The top of a log grapple's frame joins the carrier's rotator to two side cheeks. It carries 5,000 kg of timber, 49 kN, plus the grapple itself.

Take the middle of the rotator face as datum, x along the grapple, y across.
- Above: the rotator, with six M16 screws on a 173 mm circle round a spigot that needs a 120 mm bore. The screws pass through into a tapped pad, 208 × 194 mm, welded underneath.
- Below: the cheeks' top edges, 165 mm down, between y = 250 and 260 on each side and 627 mm long.
- At both ends: plates that slope down at 36° from x = ±108, just under the face, and close the frame.

The levers inside swing up to 120 mm below the face. The shop has a laser and a press brake but no forming dies. 150 a year.

The load has to spread from a 173 mm bolt circle to cheeks half a metre apart. One 10 mm S355 plate with two 45° bends does that without a seam beside the rotator. It is laser-cut flat, then bent to a 20 mm inside radius.

Each side widens from 216 mm at the bend to 627 mm at the foot, so its ends follow the 36° end plates. At the narrow end, half the timber's weight is 24.5 / sin 45° = 35 kN along the plate, or 16 MPa on 216 × 10 mm.

The top is flat to 89.6 mm either side of the middle. I place two of the six holes on the x axis, so the others reach only 83.7 mm across and stay off the bends. The 120 mm bore and the 17.5 mm clearance holes are cut after welding, when the frame has stopped moving.

The model, in FreeCAD:

```python
"""Hood. One plate with two bends; its origin is the middle of the rotator face."""

import FreeCAD as App
import Part
from FreeCAD import Vector
from math import cos, radians, sin, tan

FRAME_H = 300
CHEEK_TOP = 135
HOOD_T, HOOD_BEND_R, HOOD_SLOPE = 10, 20, 45
HOOD_END_SLOPE = 36
HOOD_TOP_X, HOOD_APEX_Y = 108, 102
HOOD_H = FRAME_H - CHEEK_TOP
HOOD_SETBACK = (HOOD_BEND_R + HOOD_T) * tan(radians(HOOD_SLOPE / 2))
HOOD_FLAT_Y = HOOD_APEX_Y - HOOD_SETBACK
HOOD_KNEE_Y = HOOD_APEX_Y + HOOD_SETBACK * cos(radians(HOOD_SLOPE))     # where bend and side meet
HOOD_KNEE_DROP = HOOD_SETBACK * sin(radians(HOOD_SLOPE))
HOOD_SIDE_DROP = HOOD_H - HOOD_T * cos(radians(HOOD_SLOPE)) - HOOD_KNEE_DROP
HOOD_SIDE_L = HOOD_SIDE_DROP / sin(radians(HOOD_SLOPE))
HOOD_FOOT_X = HOOD_TOP_X + HOOD_SIDE_DROP / tan(radians(HOOD_END_SLOPE))
ROTATOR_PCD = 173
ROTATOR_BOLTS = 6
ROTATOR_CLEAR_D = 17.5
ROTATOR_BORE = 120

slope, outer_r = radians(HOOD_SLOPE), HOOD_BEND_R + HOOD_T


def bend_point(r, angle):
    """Point on the bend at radius r, angle measured from the flat."""
    return Vector(-HOOD_TOP_X, HOOD_FLAT_Y + r * sin(angle), r * cos(angle) - outer_r)


knee, inner_knee = bend_point(outer_r, slope), bend_point(HOOD_BEND_R, slope)
flat_top, flat_bottom = bend_point(outer_r, 0), bend_point(HOOD_BEND_R, 0)
mid_top, mid_bottom = Vector(-HOOD_TOP_X, 0, 0), Vector(-HOOD_TOP_X, 0, -HOOD_T)
profile = Part.Wire([
    Part.LineSegment(flat_bottom, mid_bottom).toShape(),
    Part.LineSegment(mid_bottom, mid_top).toShape(),
    Part.LineSegment(mid_top, flat_top).toShape(),
    Part.Arc(flat_top, bend_point(outer_r, slope / 2), knee).toShape(),
    Part.LineSegment(knee, inner_knee).toShape(),
    Part.Arc(inner_knee, bend_point(HOOD_BEND_R, slope / 2), flat_bottom).toShape(),
])
top = Part.Face(profile).extrude(Vector(2 * HOOD_TOP_X, 0, 0))

foot_y = HOOD_KNEE_Y + HOOD_SIDE_L * cos(slope)
foot_z = -HOOD_KNEE_DROP - HOOD_SIDE_DROP
outline = Part.makePolygon([
    Vector(-HOOD_TOP_X, HOOD_KNEE_Y, -HOOD_KNEE_DROP),
    Vector(HOOD_TOP_X, HOOD_KNEE_Y, -HOOD_KNEE_DROP),
    Vector(HOOD_FOOT_X, foot_y, foot_z),
    Vector(-HOOD_FOOT_X, foot_y, foot_z),
    Vector(-HOOD_TOP_X, HOOD_KNEE_Y, -HOOD_KNEE_DROP),
])
side = Part.Face(outline).extrude(Vector(0, -HOOD_T * sin(slope), -HOOD_T * cos(slope)))

half = top.fuse(side)
hood = half.fuse(half.mirror(Vector(0, 0, 0), Vector(0, 1, 0))).removeSplitter()

holes = [Part.makeCylinder(ROTATOR_BORE / 2, HOOD_T, Vector(0, 0, -HOOD_T))]
for i in range(ROTATOR_BOLTS):
    a = radians(i * 360 / ROTATOR_BOLTS)
    position = Vector(ROTATOR_PCD / 2 * cos(a), ROTATOR_PCD / 2 * sin(a), -HOOD_T)
    holes.append(Part.makeCylinder(ROTATOR_CLEAR_D / 2, HOOD_T, position))

result = hood.cut(holes)
Part.show(result)
```
